- First gear of a toy robot's foot drive: it passes the motor's torque to a crown gear at 3:1.
- Datum: the motor's front face, on the shaft's axis.
- Motor: knurled steel shaft, 2 mm, 9 mm long; round its root stands a bearing boss 6.1 mm across and 1.6 mm high.
- Crown gear: 24 teeth of module 0.5, its axis square to the shaft and 12.2 mm from the datum. The teeth lie 5.5 to 6.4 mm from that axis. Their tips pass 1.6 mm from the shaft's centre, and the disc they stand on 2.7 mm.
- Duty: 9,000 rpm loaded, 13,000 free, about 1.2 N mm at peak, with many reversals; greased, in a closed case.
- 120,000 a year.

At 3:1 into 24 teeth this is an 8-tooth gear, 5 mm over the tips. The peak load is only 1.2 / 2 = 0.6 N at the pitch radius, so moulded acetal is strong enough, runs quietly and costs little at 120,000 a year.

The weak place is the bore. Between it and the tooth roots only 0.36 mm remains, too little to trust alone with a press fit. I therefore add a plain collar, 5.2 mm across and 2.4 mm long, on the motor's side. The bore of 1.97 mm grips the knurled shaft along its whole length, but the collar has the wall to hold it.

The collar starts 2.4 mm from the motor, 0.8 mm clear of the bearing boss. The teeth run from 4.8 to 7.4 mm and so overlap the crown's teeth at both ends, which forgives some error in pressing. Their tips clear the crown's disc by 0.2 mm.

The part in CadQuery (millimetres):

```python
"""Motor pinion."""

import math
import cadquery as cq

GRIP = 0.03
SHAFT = 2
MODULE, BACKLASH = 0.5, 0.12
STAGES = [(8, 24), (10, 30), (10, 28), (14, 25)]  # pinion and wheel, from the motor on
PINION_Z = (4.8, 7.4)
PINION_COLLAR = 2.4


def polar(at, radius, degrees):
    return at[0] + radius * math.cos(math.radians(degrees)), at[1] + radius * math.sin(math.radians(degrees))


def spur(teeth, z0):
    """Involute teeth of 20 degrees, one of them on +x."""
    pitch = MODULE * teeth / 2
    base, root, tip = pitch * math.cos(math.radians(20)), pitch - 1.25 * MODULE, pitch + MODULE
    involute = lambda r: math.tan(a := math.acos(min(base / r, 1))) - a
    half = lambda r: math.degrees((math.pi * MODULE / 2 - BACKLASH / 2) / (2 * pitch) + involute(pitch) - involute(r))
    spot = lambda r, side, tooth: polar((0, 0), r, 360 * tooth / teeth + side * half(r))
    low = max(base, root)
    middle = (low + tip) / 2
    outline = cq.Workplane("XY", origin=(0, 0, z0)).moveTo(*spot(root, -1, 0))
    for k in range(teeth):
        if root < base:
            outline = outline.lineTo(*spot(base, -1, k))
        outline = (
            outline.threePointArc(spot(middle, -1, k), spot(tip, -1, k))
            .lineTo(*spot(tip, 1, k))
            .threePointArc(spot(middle, 1, k), spot(low, 1, k))
        )
        if root < base:
            outline = outline.lineTo(*spot(root, 1, k))
        if k < teeth - 1:
            outline = outline.lineTo(*spot(root, -1, k + 1))
    return outline.close()


def toothed(teeth, z0, z1):
    return spur(teeth, z0).extrude(z1 - z0)


pinion = (
    cq.Workplane("XY", origin=(0, 0, PINION_Z[0] - PINION_COLLAR))
    .circle((MODULE * (STAGES[0][0] + 2) + 0.2) / 2)
    .extrude(PINION_COLLAR)
    .union(toothed(STAGES[0][0], *PINION_Z))
    .faces(">Z")
    .workplane()
    .hole(SHAFT - GRIP)
)

result = pinion
```
